Two of these hold the eight slanted rollers of a Mecanum wheel, one on each side of the hub. This is the right-hand version, 240 a year.

Datum: wheel centre, z along the axle; the piece sits on the -z side.
- Hub: face at z -36.5, pilot 63 across and 6 long beyond it. M5 threads at radius 37.5, at 45° and every 90°. A 4 mm dowel at (-37.5, 0).
- Rollers: the first has its middle at (61, 0, 0) and its axis along (0, 1, 1); the others follow every 45°. Each is 76 long, 34.5 across in the middle and 24 at the ends. Its fixed pin ends 39.7 from the middle, and takes a shoulder screw, 5 across and 10 long, that must place it.

The wheel is 156.5 across. Nothing may pass z -45. One roller end may take 860 N toward the axle and 813 N along the roller.

Each pin needs a face square to its own axis, at 45° to the wheel. Bent tabs give eight such faces from one laser-cut blank. The sheet is 6.35 mm S355, which puts the outer face at z -42.85.

The tabs are 21 mm wide, between radii 49 and 70, bent over an inside radius of 9.5 mm. Bending alone doesn't place them well enough, so each is faced to 6 mm and its 5 mm hole reamed afterwards. The shoulder then has 6 mm in the tab and 4 in the pin.

The tab's root is about 17 mm from the roller's axis. Thrust along the roller bends it with 813 x 17 / 141 = 98 MPa, and the radial load adds 860 x 15 / 467 = 28 MPa, besides some twist. The disc is weaker just behind the root, where only 16.7 mm is left between a relief and the slanted edge. Across that neck the thrust gives 813 x 20.2 / 112 = 146 MPa, and the radial load 860 x 6.8 / 112 = 52 MPa out of the disc's plane and 860 x 23.8 / 296 = 69 MPa in it. Together that is at most 267 MPa: S355 yields at 355, which leaves little for the peak at the relief. Stress peaks at the reliefs beside the root, so these are 7 mm round and milled smooth.

The bore is 63.2 mm. Four countersunk M5 screws hold the disc, and the dowel sets its angle.

The part in CadQuery (millimetres):

```python
"""Right hand disc."""

import math
import cadquery as cq

ROLLERS, ROLLER_ANGLE, ROLLER_CIRCLE_R = 8, 45, 61
ROLLER_L = 76
THRUST_T = 1.5
END_PLAY = 0.2
PIN_L = ROLLER_L + 2 * (THRUST_T + END_PLAY)
FIT_D = 5
DISC_T, DISC_GAP, DISC_BEND_R = 6.35, 73, 9.5
TAB_INNER, TAB_OUTER, TAB_RELIEF, TAB_NOSE, TAB_NOSE_W = 49, 70, 7, 11, 8
TAB_SEAT, TAB_SEAT_T = 8.2, 6  # each tab is faced after bending, from the disc's pilot and dowel, down to so far past its hole
HUB_PILOT_D = 63
HUB_SCREW_R = 37.5
HUB_SCREWS = [(HUB_SCREW_R * math.cos(a), HUB_SCREW_R * math.sin(a)) for a in (math.radians(45 + 90 * k) for k in range(4))]
HUB_DOWEL = (-HUB_SCREW_R, 0)
HUB_DOWEL_D = 4
CLEAR = {3: 3.4, 4: 4.5, 5: 5.5, 6: 6.6, 8: 9}  # ISO 273, medium
SINK = {4: 8.96, 5: 11.2}  # ISO 10642 heads


def sin(degrees):
    return math.sin(math.radians(degrees))


def cos(degrees):
    return math.cos(math.radians(degrees))


TAB_REACH = PIN_L / 2 + TAB_SEAT_T - DISC_T / 2  # from the roller's middle to the tab's middle plane
TAB_HOLE = cq.Vector(-TAB_REACH * sin(ROLLER_ANGLE), DISC_GAP / 2 + DISC_T - TAB_REACH * cos(ROLLER_ANGLE))

# In the middle of the first tab, about its hole; z points to the roller.
TAB_PLANE = cq.Plane(
    origin=(ROLLER_CIRCLE_R, TAB_HOLE.x, TAB_HOLE.y),
    xDir=(1, 0, 0),
    normal=(0, sin(ROLLER_ANGLE), cos(ROLLER_ANGLE)),
)

TAB_BACK = (TAB_HOLE.y - DISC_T / 2) / sin(ROLLER_ANGLE)  # along the tab, from its hole to the knee
TAB_BEND = (DISC_BEND_R + DISC_T / 2) * sin(ROLLER_ANGLE / 2) / cos(ROLLER_ANGLE / 2)  # the bend starts and ends so far from the knee
TAB_KNEE = cq.Vector(TAB_HOLE.x + TAB_BACK * cos(ROLLER_ANGLE), DISC_T / 2)
TAB_ROOT = TAB_KNEE.x + TAB_BEND
RELIEF_STOCK = 0.5  # the middles of the reliefs' round ends lie so far past the root


def bent_tab():
    """The first tab with its bend, faced and drilled for the roller's pin."""
    shoulder, inner, outer = TAB_BACK - TAB_BEND, TAB_INNER - ROLLER_CIRCLE_R, TAB_OUTER - ROLLER_CIRCLE_R
    bend = (
        cq.Workplane("XZ", origin=(0, TAB_ROOT, 0))
        .moveTo(TAB_INNER, 0)
        .rect(TAB_OUTER - TAB_INNER, DISC_T, centered=False)
        .revolve(ROLLER_ANGLE, (0, DISC_T + DISC_BEND_R), (-1, DISC_T + DISC_BEND_R))
    )
    corners = [
        (inner, shoulder),
        (inner + 4, -TAB_NOSE),
        (inner + 4 + TAB_NOSE_W, -TAB_NOSE),
        (outer - 2, -2),
        (outer, shoulder),
    ]
    outline = (
        cq.Sketch()
        .polygon(corners + corners[:1])
        .vertices(cq.selectors.BoxSelector((-50, -50, -1), (50, 0, 1)))
        .fillet(4)
    )
    tip = cq.Workplane(TAB_PLANE).placeSketch(outline).extrude(DISC_T / 2, both=True)
    seat = (
        cq.Workplane(TAB_PLANE)
        .workplane(offset=TAB_SEAT_T - DISC_T / 2)
        .center(0, TAB_SEAT - 12)
        .rect(26, 24)
        .extrude(1)
    )
    pin = cq.Workplane(TAB_PLANE).circle(FIT_D / 2).extrude(DISC_T / 2, both=True)
    return bend.union(tip).cut(seat).cut(pin)


def bent_disc():
    """Its outer face is z = 0; eight tabs are bent up to stand square to the rollers."""
    throat = TAB_INNER - TAB_RELIEF
    relief = TAB_ROOT + RELIEF_STOCK
    corner = (TAB_OUTER, throat * math.sqrt(2) - TAB_OUTER)

    def spun(k, x, y):
        a = k * 360 / ROLLERS
        return (x * cos(a) - y * sin(a), x * sin(a) + y * cos(a))

    star = cq.Workplane("XY").moveTo(throat, relief)
    for k in range(ROLLERS):
        star = (
            star.threePointArc(
                spun(k, TAB_INNER - TAB_RELIEF / 2, relief + TAB_RELIEF / 2),
                spun(k, TAB_INNER, relief),
            )
            .lineTo(*spun(k, TAB_INNER, TAB_ROOT))
            .lineTo(*spun(k, TAB_OUTER, TAB_ROOT))
            .lineTo(*spun(k, *corner))
            .lineTo(*spun(k + 1, throat, relief))
        )
    body = (
        star.close()
        .extrude(DISC_T)
        .edges("|Z")
        .filter(lambda e: abs(math.hypot(e.Center().x, e.Center().y) - math.hypot(*corner)) < 0.01)
        .fillet(8)
        .faces(">Z")
        .workplane(origin=(0, 0, 0))
        .hole(HUB_PILOT_D + 0.2)
    )
    tab = bent_tab()
    for k in range(ROLLERS):
        body = body.union(tab.rotate((0, 0, 0), (0, 0, 1), k * 360 / ROLLERS))
    return body


result = (
    bent_disc()
    .faces("<Z")
    .workplane(origin=(0, 0, 0))
    .pushPoints(HUB_SCREWS)
    .cskHole(CLEAR[5], SINK[5], 90)
    .pushPoints([HUB_DOWEL])
    .hole(HUB_DOWEL_D)
)
```
